Background: the middle housing of a 40 mm square servo motor grips the stator and leads its heat to the front flange. Measure from the front joint face and the shaft axis.

Requirements:
- Rear joint face at 27 mm.
- Stator ring 36.05 ± 0.01 mm across, from 4.3 to 24.25 mm. It must stay centred and hold 1.11 N m while 80 K above room temperature. Resin poured later also bonds it.
- Each end receives a 35.97 mm spigot, 2.3 mm long. Its O-ring measures 36.35 mm before entry, and its middle lies 0.95 mm from the joint.
- Two M3 tie screws pass at (17, 13.5) and (−17, −13.5).
- M4 mounting screws with 7 mm heads lie on a 46 mm circle at 135° and 315°; a key must reach them from the rear.
- About 33 W of heat; sealed to IP67 against water outside.
- 60,000 a year.

Nothing outside changes along the length, so the frame is a 6063-T6 extrusion with flutes and 3.4 mm screw passages in its section. The alloy also conducts heat well. It is sawn, and both seats are bored in one chucking so that they share an axis.

The bore is 36 mm JS6, which gives 0.05 mm of nominal interference. Warming takes 36 × 11 × 10⁻⁶ × 80 = 0.03 mm of that, so the loosest pair relies on the resin. A rib of 35 mm bore stops the stator at 4.3 mm.

Each mouth opens at 20° to 36.5 mm, wider than the O-ring, and ends 0.7 mm in, so the ring seals on plain bore. The flutes have a 6 mm radius for screw heads and key. They leave 1.0 mm of wall, and 0.8 mm at the mouths, against 2 mm at the sides; this is the part's weak spot.

The model, in FreeCAD:

```python
"""Frame. The front joint face is Z = 0 and the rear one Z = -27, so the brief's distances run along -Z."""

from math import cos, radians, tan
import FreeCAD as App
import Part
from FreeCAD import Vector

SIDE = 40
HALF = SIDE / 2
FRAME_L = 27
CORNER_R = 2.5
EDGE_R = 1.2
FRONT_LEDGE, FRONT_FLUTE_R = 11.7, 6  # flutes behind the mounting holes, in flange and frame
TIE_X, TIE_Y, TIE_HOLE_D = 17, 13.5, 3.4
TIE_POINTS = [(TIE_X, TIE_Y), (-TIE_X, -TIE_Y)]
FRAME_BORE = 36
SEAL_LEAD_L, SEAL_LEAD_ANGLE, SEAL_LEAD_R = 0.7, 20, 0.3  # ISO 3601-2: each mouth of the frame is wider than the ring on its spigot
SHOULDER_D, SHOULDER_DEPTH, SHOULDER_LAND, SHOULDER_RAMP = 35, 4.3, 0.5, 0.7  # a rib in the frame's bore stops the stator


def lean(depth, draft):
    """How far a drafted wall moves over a depth."""
    return depth * tan(radians(draft))


def outline(points, radii):
    """A flat face through points, each corner rounded by its radius."""
    corners = []
    for i, (point, radius) in enumerate(zip(points, radii)):
        if not radius:
            corners.append((point, point, point))
            continue
        before = (point - points[i - 1]).normalize()
        after = (points[(i + 1) % len(points)] - point).normalize()
        half_turn = before.getAngle(after) / 2
        setback = radius * tan(half_turn)
        inward = (after - before).normalize()
        middle = point + inward * (radius / cos(half_turn) - radius)
        corners.append((point - before * setback, middle, point + after * setback))

    edges = []
    for i, (start, middle, end) in enumerate(corners):
        if radii[i]:
            edges.append(Part.Arc(start, middle, end).toShape())
        edges.append(Part.LineSegment(end, corners[(i + 1) % len(corners)][0]).toShape())
    return Part.Face(Part.Wire(edges))


def rounded(corners):
    """A polygon through corners (x, y, radius)."""
    return outline([Vector(x, y, 0) for x, y, r in corners], [r for x, y, r in corners])


def housing_corners(inset=0.0, ledge=FRONT_LEDGE, flute_r=FRONT_FLUTE_R, seat_r=CORNER_R, edge_r=EDGE_R, top=HALF):
    """The square section with its two flutes, drawn in by inset."""
    half, ledge, top = HALF - inset, ledge - inset, top - inset
    upper = [(half, top, seat_r - inset), (-ledge, top, edge_r - inset), (-ledge, ledge, flute_r + inset), (-half, ledge, edge_r - inset)]
    lower = [(-half, -half, CORNER_R - inset), (ledge, -half, edge_r - inset), (ledge, -ledge, flute_r + inset), (half, -ledge, edge_r - inset)]
    return upper + lower


def half_section(points):
    """A profile (radius, z) to revolve about Z; a third number rounds that corner."""
    return outline([Vector(p[0], 0, p[1]) for p in points], [p[2] if len(p) == 3 else 0 for p in points])


def frame_bore():
    """From the rear: the seat of bracket and stator, the stator's shoulder, and the seat of the flange; each end has a lead-in for its O-ring."""
    r, rib, land = FRAME_BORE / 2, SHOULDER_D / 2, SHOULDER_LAND - SHOULDER_DEPTH
    mouth = r + lean(SEAL_LEAD_L, SEAL_LEAD_ANGLE)
    return [(mouth, -FRAME_L), (r, SEAL_LEAD_L - FRAME_L, SEAL_LEAD_R), (r, -SHOULDER_DEPTH), (rib, -SHOULDER_DEPTH), (rib, land), (r, land + SHOULDER_RAMP),
            (r, -SEAL_LEAD_L, SEAL_LEAD_R), (mouth, 0)]


frame = rounded(housing_corners()).extrude(Vector(0, 0, -FRAME_L))
bore = half_section([(0, -FRAME_L), *frame_bore(), (0, 0)]).revolve(Vector(0, 0, 0), Vector(0, 0, 1), 360)
frame = frame.cut(bore)
for x, y in TIE_POINTS:
    frame = frame.cut(Part.makeCylinder(TIE_HOLE_D / 2, FRAME_L + 2, Vector(x, y, -FRAME_L - 1)))

result = frame
Part.show(result)
```
